A spin coater needs a holder for 152 mm square mask plates of 0.35 kg, run at 6,000 rpm in developer and adding at most 0.0035 kg m², 150 a year. From the spindle's shoulder as datum, the plate lies at 24 mm; the spindle's nose is 14 mm across to 5.8 mm and 12 mm to 12.5 mm, with an O-ring at 9.5 mm, a 3 mm drive pin at 3 mm that reaches 12 mm out, and an M5 thread for a hollow countersunk screw, head 9.5 mm, that brings suction with a cross hole 6 mm below the plate. Eight steel pins, 3.1 mm thick and 10 mm buried, stand on radius 95 mm at ±10°, ±80°, ±100° and ±137° from one plate corner, pulling about 80 g mm off balance with two spare seats at ±170°, while fixed screw heads below reach 8.9 mm.

The inertia limit picks the material. A disc 198 mm across and 12.7 mm thick has 0.0027 kg m² in acetal; in aluminium it would have 0.0052. Acetal is also kind to the plate, and as copolymer it resists developer; homopolymer won't do, as the strong alkali attacks it. At 6,000 rpm the stress at the bore is only about 4.6 MPa.

The disc ends 8.5 mm short of the plate's corners, and four 2.5 mm suction holes sit on radius 93 mm. Two 3 mm channels drilled right across, 6 mm under the face, join them to the screw's cross hole; their ends are plugged.

A 40 mm hub stands on the spindle's shoulder, which sets height and squareness. Its stepped bore follows the nose, and a slot 5 mm deep takes the drive pin. The disc's underside clears the screw heads by 2.4 mm.

Two pockets underneath, 8.5 mm across at ±25°, remove the 80 g mm on the heavy side. The chuck is balanced last.

CAD program (FreeCAD, mm):

```python
"""Chuck. Its face lies on z = 0, 24 above the spindle's shoulder. Constants named _Z or _TOP are heights from a level 145.5 below that shoulder.
Two channels drilled right across lead the vacuum from the hollow screw to holes under the plate's corners."""

import math
import FreeCAD as App
import Part
from FreeCAD import Vector

LEAD_IN = 0.7
RIB_GRIP = 0.1
NOSE_Z = 145.5
NOSE_D = 12
SPINDLE_TOP = 158
DRIVE_PIN_Z = 148.5
DRIVE_PIN_TIP = 12
NOSE_FOOT_D = 14
NOSE_FOOT_Z = 151.3
SUBSTRATE = 152
NEST_PLAY = 0.6
CHUCK_D = 198
CHUCK_T = 12.7
CHUCK_TOP = 169.5
CHUCK_HUB_D, CHUCK_HUB_Z, TIP_GAP = 40, NOSE_Z, 0.3  # the hub stands on the spindle's ground shoulder
PIN_SEAT = 3
PIN_SPREAD = 10
PIN_MOUTH = 3.8
PIN_BURIED = 10
PIN_D = PIN_SEAT + RIB_GRIP
DRIVE_SLOT = (2 * DRIVE_PIN_TIP + 4, 3.175, DRIVE_PIN_Z + 2 - CHUCK_HUB_Z)
PIN_R = (SUBSTRATE + NEST_PLAY + PIN_D) / 2 / math.cos(math.radians(45 - PIN_SPREAD))  # three pairs of pins each take a corner of the plate
PIN_ANGLES = [side * angle for angle in (PIN_SPREAD, 90 - PIN_SPREAD, 90 + PIN_SPREAD, 137) for side in (1, -1)]
SPARE_ANGLES = (180 - PIN_SPREAD, 180 + PIN_SPREAD)
BALANCE_R, BALANCE_ANGLES, BALANCE_D, BALANCE_DEPTH = 85, (-25, 25), 8.5, 6.5  # pockets underneath offset the 80 g mm of the uneven pins
SUCTION_R = 93
SUCTION_D = 2.5
CHANNEL_D = 3
CHANNEL_DROP = 6
CHUCK_BORE = 6
CHUCK_SCREW_HEAD = 9.5
DOWN = Vector(0, 0, -1)


def polar(radius, angle, z=0):
    """A place on a circle."""
    a = math.radians(angle)
    return Vector(radius * math.cos(a), radius * math.sin(a), z)


def rim(shape, diameter, z):
    """The circular edges of a diameter about z, at a height."""
    return [
        e for e in shape.Edges
        if isinstance(e.Curve, Part.Circle)
        and abs(e.Curve.Radius - diameter / 2) < 1e-4
        and abs(e.Curve.Center.z - z) < 1e-4
    ]


hub = CHUCK_HUB_Z - CHUCK_TOP
chuck = Part.makeCylinder(CHUCK_D / 2, CHUCK_T, Vector(0, 0, -CHUCK_T))
chuck = chuck.fuse(Part.makeCylinder(CHUCK_HUB_D / 2, -CHUCK_T - hub, Vector(0, 0, hub))).removeSplitter()
for diameter, z, radius in ((CHUCK_HUB_D, -CHUCK_T, 2), (CHUCK_D, -CHUCK_T, 3), (CHUCK_D, 0, 0.8)):
    chuck = chuck.makeFillet(radius, rim(chuck, diameter, z))

# screw hole
chuck = chuck.cut(Part.makeCylinder(CHUCK_BORE / 2, -hub, Vector(0, 0, hub)))
chuck = chuck.cut(Part.makeCone(CHUCK_SCREW_HEAD / 2, CHUCK_BORE / 2, (CHUCK_SCREW_HEAD - CHUCK_BORE) / 2, Vector(0, 0, 0), DOWN))

# seat on the spindle's nose
foot = Vector(0, 0, hub)
foot_top = Vector(0, 0, NOSE_FOOT_Z + 0.2 - CHUCK_TOP)
for tool in (
    Part.makeCylinder(NOSE_D / 2, SPINDLE_TOP + TIP_GAP - CHUCK_HUB_Z, foot),
    Part.makeCone(NOSE_FOOT_D / 2 + LEAD_IN, NOSE_FOOT_D / 2, LEAD_IN, foot),
    Part.makeCylinder(NOSE_FOOT_D / 2, NOSE_FOOT_Z + 0.2 - CHUCK_HUB_Z, foot),
    Part.makeCone(NOSE_D / 2 + 0.6, NOSE_D / 2, 1.5, foot_top),  # leads the O-ring in
):
    chuck = chuck.cut(tool)

# slot for the drive pin
length, width, depth = DRIVE_SLOT
r = width / 2
x = length / 2 - r
slot = Part.Wire([
    Part.LineSegment(Vector(-x, -r, hub), Vector(x, -r, hub)).toShape(),
    Part.Arc(Vector(x, -r, hub), Vector(x + r, 0, hub), Vector(x, r, hub)).toShape(),
    Part.LineSegment(Vector(x, r, hub), Vector(-x, r, hub)).toShape(),
    Part.Arc(Vector(-x, r, hub), Vector(-x - r, 0, hub), Vector(-x, -r, hub)).toShape(),
])
chuck = chuck.cut(Part.Face(slot).extrude(Vector(0, 0, depth)))

# vacuum channels, drilled right across
reach = CHUCK_D / 2 + 1
for start, direction in (
    (Vector(reach, 0, -CHANNEL_DROP), Vector(-1, 0, 0)),
    (Vector(0, reach, -CHANNEL_DROP), Vector(0, -1, 0)),
):
    chuck = chuck.cut(Part.makeCylinder(CHANNEL_D / 2, 2 * reach, start, direction))
for angle in (0, 90, 180, 270):
    chuck = chuck.cut(Part.makeCylinder(SUCTION_D / 2, CHANNEL_DROP, polar(SUCTION_R, angle), DOWN))

# pin holes
for angle in (*PIN_ANGLES, *SPARE_ANGLES):
    place = polar(PIN_R, angle)
    chuck = chuck.cut(Part.makeCylinder(PIN_SEAT / 2 - 0.1, PIN_BURIED + 0.6, place, DOWN))
    chuck = chuck.cut(Part.makeCylinder(PIN_SEAT / 2, PIN_BURIED, place, DOWN))
    chuck = chuck.cut(Part.makeCone(PIN_MOUTH / 2, PIN_SEAT / 2, (PIN_MOUTH - PIN_SEAT) / 2, place, DOWN))

# balance pockets
for angle in BALANCE_ANGLES:
    chuck = chuck.cut(Part.makeCylinder(BALANCE_D / 2, BALANCE_DEPTH, polar(BALANCE_R, angle, -CHUCK_T)))

result = chuck.removeSplitter()
Part.show(result)
```
